A soft cover for the metal index finger of a prosthetic hand. It gives grip and keeps metal edges off the cosmetic glove.

Datum: the knuckle axis and the finger's outer face; x forward, y toward the back of the hand.

- The finger is a 3.42 mm blade. Its outline wraps these circles (x, y, radius): (0, 0, 6.3), (1.5, -7.3, 3), (15.5, -9.5, 5), hollows (26, -22, 10), (38.6, -16.4, 3), (59.3, -37, 3), tip (69.2, -51.3, 2.5), (66.5, -31.6, 3), (43.3, -4.4, 3).
- A screw head, 5.6 mm wide and 2.4 mm high, stands on the outer face at (13.2, -9.2).
- A hub lies on the inner face. Its outline wraps these circles: (0, 0, 6.3), (2, -5.5, 3), (13.2, -9.2, 4.6), (10, 0.8, 3.5).
- A side plate, 1.6 mm from the outer face, ends 6.3 mm from the knuckle axis.
- Pinch 45 N at the tip. Fitted and changed by hand, without glue.
- -10 to 50 °C; 600 a year.

It has to stretch over a cranked blade and then stay there, so I press it in silicone, which also stays soft in the cold.

The cavity is 0.2 mm smaller than the blade on every side. That grip, and the finger's bends, hold the sleeve without glue. Outside, it stands 1.5 mm proud of the blade's edges and 2.4 mm proud of each face, with 2.5 mm rounds, so the glove meets no corner along the finger. The rims of the mouth, the window and the blister are not rounded; there the glove does meet an edge, though a soft one.

The mouth is at x = 8 mm. The sleeve is thicker than the 1.6 mm gap beside the side plate, so it has to start beyond the plate's 6.3 mm end.

Two places need their own shape. Over the screw head there is a blister, 5.7 mm wide and 2.45 mm deep inside, with 1.2 mm of silicone on top. On the other face a window, 3 mm larger than the hub all round, lets the hub lie directly on the metal. That is wider than the finger, so the window opens into the mouth and over both edges: the sleeve covers this face only from x = 15 to 21 mm on, and beside the hub at least the last 0.5 mm of the blade's edges stays bare. Behind the mouth they are bare altogether. So the sleeve as drawn does not keep all metal edges off the glove. The finger must change: its edges need a 0.5 mm round on both faces, from the knuckle end to x = 21 mm, so that the glove meets no sharp metal where the sleeve leaves it bare.

The part in CadQuery (millimetres):

```python
"""Index sleeve."""

from math import asin, atan2, cos, degrees, hypot, radians, sin
import cadquery as cq


def polar(radius, angle, centre=(0, 0)):
    return (centre[0] + radius * cos(radians(angle)), centre[1] + radius * sin(radians(angle)))


CORE_T = 3.42
FINGER_CRANK = (13.2, -9.2)
FINGER_ROOT = [(0, 0, 6.3), (1.5, -7.3, 3), (15.5, -9.5, 5)]
FINGER_END = [(26, -22, -10), (38.6, -16.4, -3), (59.3, -37, -3), (69.2, -51.3, 2.5), (66.5, -31.6, 3), (43.3, -4.4, 3)]
INDEX_CORE = FINGER_ROOT + FINGER_END
SLEEVE_EDGE, SLEEVE_SIDE, SLEEVE_R, SLEEVE_GRIP = 1.5, 2.4, 2.5, 0.2
SLEEVE_MOUTH = 8  # its mouth lies so far from the pivot, along X
HUB_WINDOW, BLISTER_D, BLISTER_H, BLISTER_WALL = 3, 5.7, 2.45, 1.2
HUB = [(0, 0, 6.3), (2, -5.5, 3), (*FINGER_CRANK, 4.6), (10, 0.8, 3.5)]


def belt(circles):
    """The lines and arcs of a belt round circles: (start, end) or (start, middle, end)."""
    ways = []
    for (x0, y0, r0), (x1, y1, r1) in zip(circles, [*circles[1:], circles[0]]):
        ways.append(degrees(atan2(y1 - y0, x1 - x0) - asin((r1 - r0) / hypot(x1 - x0, y1 - y0))))
    runs = []
    for k, (x, y, r) in enumerate(circles):
        before, after, (nx, ny, nr) = ways[k - 1], ways[k], circles[(k + 1) % len(circles)]
        sweep = (after - before) % 360 if r > 0 else -((before - after) % 360)
        runs.append(tuple(polar(r, before + sweep * part - 90, (x, y)) for part in (0, 0.5, 1)))
        runs.append((polar(r, after - 90, (x, y)), polar(nr, after - 90, (nx, ny))))
    return runs


def layer(circles, grown, z0, z1):
    runs = belt([(x, y, r + grown) for x, y, r in circles])
    shape = cq.Workplane("XY", origin=(0, 0, z0)).moveTo(*runs[0][0])
    for run in runs:
        shape = shape.lineTo(*run[1]) if len(run) == 2 else shape.threePointArc(*run[1:])
    return shape.close().extrude(z1 - z0)


def sleeve_room():
    """What a sleeve is stretched over."""
    screw_head = cq.Workplane("XY", origin=(*FINGER_CRANK, -BLISTER_H)).circle(BLISTER_D / 2).extrude(BLISTER_H + 1)
    return layer(INDEX_CORE, -SLEEVE_GRIP, SLEEVE_GRIP, CORE_T - SLEEVE_GRIP).union(screw_head)


side = SLEEVE_SIDE
piece = layer(INDEX_CORE, SLEEVE_EDGE, -side, CORE_T + side).edges("<Z or >Z").fillet(SLEEVE_R)

# a blister over the screw head, and a window for the hub
blister = cq.Solid.makeCone(
    BLISTER_D / 2,
    BLISTER_D / 2 + BLISTER_WALL + 0.6,
    BLISTER_H + BLISTER_WALL - 0.2,
    pnt=cq.Vector(*FINGER_CRANK, -BLISTER_H - BLISTER_WALL),
)
piece = piece.union(cq.Workplane(obj=blister))
piece = piece.cut(layer(HUB, HUB_WINDOW, CORE_T - 0.5, CORE_T + side))

beyond_mouth = cq.Workplane("XY", origin=(SLEEVE_MOUTH, 0, 0)).box(100, 200, 100, centered=(False, True, True))
result = piece.intersect(beyond_mouth).cut(sleeve_room())
```
